Circuit board of a 350 V DC surge protector, 30,000 a year.

Datum: x from mid-width, z from the housing's lower end (mm).

- Housing: side walls at x ±7.8, end walls at z 1.5 and 88.5; guides leave a 2.0 gap for the thickness.
- Terminal tails, 1 x 1.2: x -5, 0, 5 at z 8.7 and 81.3.
- Insulating fins between the ways, 0.65 thick: x ±2.5, from each end to z 10 and 80; they must pass right through.
- Varistor leads, 0.8: x 6 at z 30.25, 37.75; x -6 at z 21.75, 29.25, 38.75, 46.25.
- Fuse leads, 1.0: x 0 at z 20.5, 30.5, 37.5, 47.5.
- Wire links, 1.2: (-6, 19), (-6, 49), (5.8, 19.1), (2.2, 48.9).
- Gas tube leads, 0.8: x 0 at z 63, 75.
- Lamp leads, 0.5 square: x 0 at z 54.2, 56.8.
- Push: 50 N on a terminal.
- Air to +70 °C.

FR4 1.6 mm thick fits the 2.0 mm guides with 0.2 mm on each face. Its stiffness under the push on the middle terminals is to be tested. The outline is 15.3 x 86.5 mm, which leaves 0.15 mm at each side and 0.25 at each end.

Two slots run in from each end at x ±2.5. They are 1 mm wide for the 0.65 mm fins and 9.5 mm deep, so they end 1.25 mm past them. Without the slots the surface between neighbouring terminal tails would be a short, straight creepage path.

Holes are drilled 0.2 to 0.3 mm over the round leads: 1.0 for varistors and gas tube, 1.2 for fuses, 1.5 for links. The square lamp leads measure 0.71 across corners and get 0.9. The terminal tails measure 1.56 across corners and get 1.8, since three of them must enter together. Outline and slots are routed in the panel.

The part in OpenSCAD (millimetres):

```openscad
// Board, drawn flat: y is the brief's z, and z runs through the thickness from the rear face to the terminals' face.

$fn = 96;

HEIGHT = 90;
MID = HEIGHT / 2;
BOARD_T = 1.6;
BOARD_W = 15.3;
BOARD_L = 86.5;
PITCH = 5;
SCREW_INSET = 5.1;
WAYS = [-PITCH, 0, PITCH];
FIN_SLOT_W = 1;
FIN_SLOT_L = 9.5;
CONTACT_T = 1.2;
CONTACT_R = 1;
TONGUE_L = 4;
LEG_Y = -(TONGUE_L + CONTACT_T) / 2 - CONTACT_R;
LEAD_HOLE = 1;
TAIL_HOLE = 1.8;
DISC_T = 5.2;
DISC_PITCH = 17;
PACK_Z = 34;
FUSE_T = 3.4;
FUSE_HOLE = 1.2;
DISC_X = (FUSE_T + DISC_T) / 2;
LANE = 6;

// places are [x, y, angle], leads are [x, y]
DISC_LEADS = [[LANE - DISC_X, -3.75], [LANE - DISC_X, 3.75]];  // kinked into line
FUSE_LEADS = [[0, -5], [0, 5]];
FUSES = [for (way = [-1, 1]) [0, PACK_Z + way * DISC_PITCH / 2, 0]];
DISCS = concat(
    [[DISC_X, PACK_Z, 0]],
    [for (place = FUSES) [place[0] - DISC_X, place[1], 180]]
);
LINK_PITCH = 30;
LINK_HOLE = 1.5;
LINKS = [[4, PACK_Z, 7], [-LANE, PACK_Z, 0]];
TUBE_PITCH = 12;
TUBE_PLACE = [0, 69, 0];
LED_Z = 55.5;
LED_PITCH = 2.54;
LED_HOLE = 0.9;
function pair(pitch) = [[0, -pitch / 2], [0, pitch / 2]];
LINK_LEADS = pair(LINK_PITCH);
TUBE_LEADS = pair(TUBE_PITCH);
LED_LEADS = pair(LED_PITCH);
TAILS = [for (x = WAYS) [x, 0]];
TAIL_ROWS = [[0, SCREW_INSET - LEG_Y, 0], [0, HEIGHT - SCREW_INSET + LEG_Y, 0]];

holes = [  // places, pattern, drill
    [DISCS, DISC_LEADS, LEAD_HOLE],
    [FUSES, FUSE_LEADS, FUSE_HOLE],
    [LINKS, LINK_LEADS, LINK_HOLE],
    [[TUBE_PLACE], TUBE_LEADS, LEAD_HOLE],
    [[[0, LED_Z, 0]], LED_LEADS, LED_HOLE],
    [TAIL_ROWS, TAILS, TAIL_HOLE],
];

module fin_slot() {
    hull()
        for (side = [-1, 1])
            translate([0, side * (FIN_SLOT_L - FIN_SLOT_W / 2)])
                circle(d = FIN_SLOT_W);
}

module drill_holes(places, pattern, drill) {
    for (place = places)
        translate([place[0], place[1]])
            rotate(place[2])
                for (lead = pattern)
                    translate(lead)
                        circle(d = drill);
}

module board() {
    linear_extrude(height = BOARD_T)
        difference() {
            translate([0, MID])
                square([BOARD_W, BOARD_L], center = true);

            // slots for the terminals' fins
            for (x = [-1, 1], y = [-1, 1])
                translate([x * PITCH / 2, MID + y * BOARD_L / 2])
                    fin_slot();

            for (hole = holes)
                drill_holes(hole[0], hole[1], hole[2]);
        }
}

board();
```
